A laser engraver's carriage is two plates with a beam and four wheels between them. This is the plate in front, which carries the tool.

- Positions are from the beam's centre, midway between the wheels.
- M5 axles at ±34 mm, 30.2 mm above and below. Their heads bear here on 10 mm washers. The lower two must move 1 mm up or down before they are tightened.
- The tool's bracket is 40 mm wide and sits flat on the front face. It has M3 threads at ±9 mm, in rows 1 and 40 mm below the datum, and one in the middle of the lower row.
- The tool weighs 0.3 kg, about 21 mm in front of the face.
- Its lead must be held at the top edge.
- Users will want to mount other tools.
- Work 50 mm thick passes below; the table is 150 mm down.
- Yearly need: 3,000.

The tool's moment is only 3 N x 21 mm = 63 N mm, so bearing under the axle heads decides the plate, not bending. I use 8 mm clear acrylic, laser cut, with the round holes drilled. With 400 N on each axle, a 10 mm washer beside a slot presses at about 10 MPa.

The plate is 82 mm wide and 101 high. Its edges lie at least 6.8 mm from the upper axle centres, which seats the washers fully. It ends 86 mm above the table.

The upper axles fit in 5.2 mm holes and fix the geometry. The lower ones have upright slots 5.7 x 7.7 mm for adjustment.

All five of the bracket's threads get 3.4 mm holes, so the user can choose which to fill. Two more pairs at ±9 mm, 29 mm above and 53 below the datum, are for other tools. The upper pair lies 8 mm from the top edge, where a cable tie can loop through and hold the lead.

The lower edge has a shallow notch 42 mm wide, and the sides are nicked.

CAD program (CadQuery, mm):

```python
"""Front plate."""

import cadquery as cq

GRID = 20
SLOT_MOUTH = 9.2
M3 = 3
CLEAR = {M3: 3.4}
PLATE_T = 8  # sheet sorted to 7.7 to 8.3, so that no screw bottoms
PLATE_R = 2
NOTCH_H = 5
CARRIAGE_W = 82
CARRIAGE_TOP, CARRIAGE_BOTTOM = 37, -64  # heights on the carriage count from the beam's centre
CARRIAGE_NICK, CARRIAGE_NICK_W = -42, 72
CARRIAGE_EAR = -58
CARRIAGE_NOTCH_W = 42
TOOL_HOLE_ROWS = (29, -53)  # spare holes for other tools
AXLE_HOLE = 5.2  # drilled, for the upper axles
AXLE_SLOT_W, PRELOAD_TRAVEL = 5.7, 2  # the lower axles stand in slots, as narrow as the laser cuts them
WHEEL_D = 24
WHEEL_TREAD_W = 5.6  # over both crests; the flanks outside them lie at 45 degrees
X_WHEELBASE = 68
BRACKET_Y = -18  # its middle, on the carriage
BRACKET_HOLES_W, BRACKET_HOLE_ROWS = 18, (17, -22)
WHEEL_LIFT = (WHEEL_D + WHEEL_TREAD_W - SLOT_MOUTH) / 2  # axle off the rail's face, with both flanks on the lips
AXLE_ROW = GRID + WHEEL_LIFT
SIDES = (-1, 1)


def both_sides(half):
    """The right half of an outline, from the bottom up, and its mirror image."""
    return [*half, *[(-x, y) for x, y in reversed(half)]]


BRACKET_HOLES = [(s * BRACKET_HOLES_W / 2, y) for y in BRACKET_HOLE_ROWS for s in SIDES]
BRACKET_HOLES.append((0, BRACKET_HOLE_ROWS[1]))


def axle_holes(plate, wheelbase):
    """Round holes for the upper axles, upright slots for the lower."""
    return (
        plate.faces(">Z")
        .workplane(origin=(0, 0, 0))
        .pushPoints([(s * wheelbase / 2, AXLE_ROW) for s in SIDES])
        .hole(AXLE_HOLE)
        .pushPoints([(s * wheelbase / 2, -AXLE_ROW) for s in SIDES])
        .slot2D(PRELOAD_TRAVEL + AXLE_SLOT_W, AXLE_SLOT_W, 90)
        .cutThruAll()
    )


CARRIAGE_EDGE = [
    (CARRIAGE_W / 2, CARRIAGE_BOTTOM),
    (CARRIAGE_W / 2, CARRIAGE_EAR),
    (CARRIAGE_NICK_W / 2, CARRIAGE_NICK),
    (CARRIAGE_W / 2, CARRIAGE_NICK + (CARRIAGE_W - CARRIAGE_NICK_W) / 2),
    (CARRIAGE_W / 2, CARRIAGE_TOP),
]

notch = [(CARRIAGE_NOTCH_W / 2 - NOTCH_H, CARRIAGE_BOTTOM + NOTCH_H), (CARRIAGE_NOTCH_W / 2, CARRIAGE_BOTTOM)]
plate = (
    cq.Workplane("XY")
    .polyline(both_sides(notch + CARRIAGE_EDGE))
    .close()
    .extrude(PLATE_T)
    .edges("|Z")
    .fillet(PLATE_R)
)
plate = axle_holes(plate, X_WHEELBASE)
plate = (
    plate.faces(">Z")
    .workplane(origin=(0, 0, 0))
    .pushPoints(
        [(x, BRACKET_Y + y) for x, y in BRACKET_HOLES]
        + [(s * BRACKET_HOLES_W / 2, y) for y in TOOL_HOLE_ROWS for s in SIDES]
    )
    .hole(CLEAR[M3])
)

result = plate
```
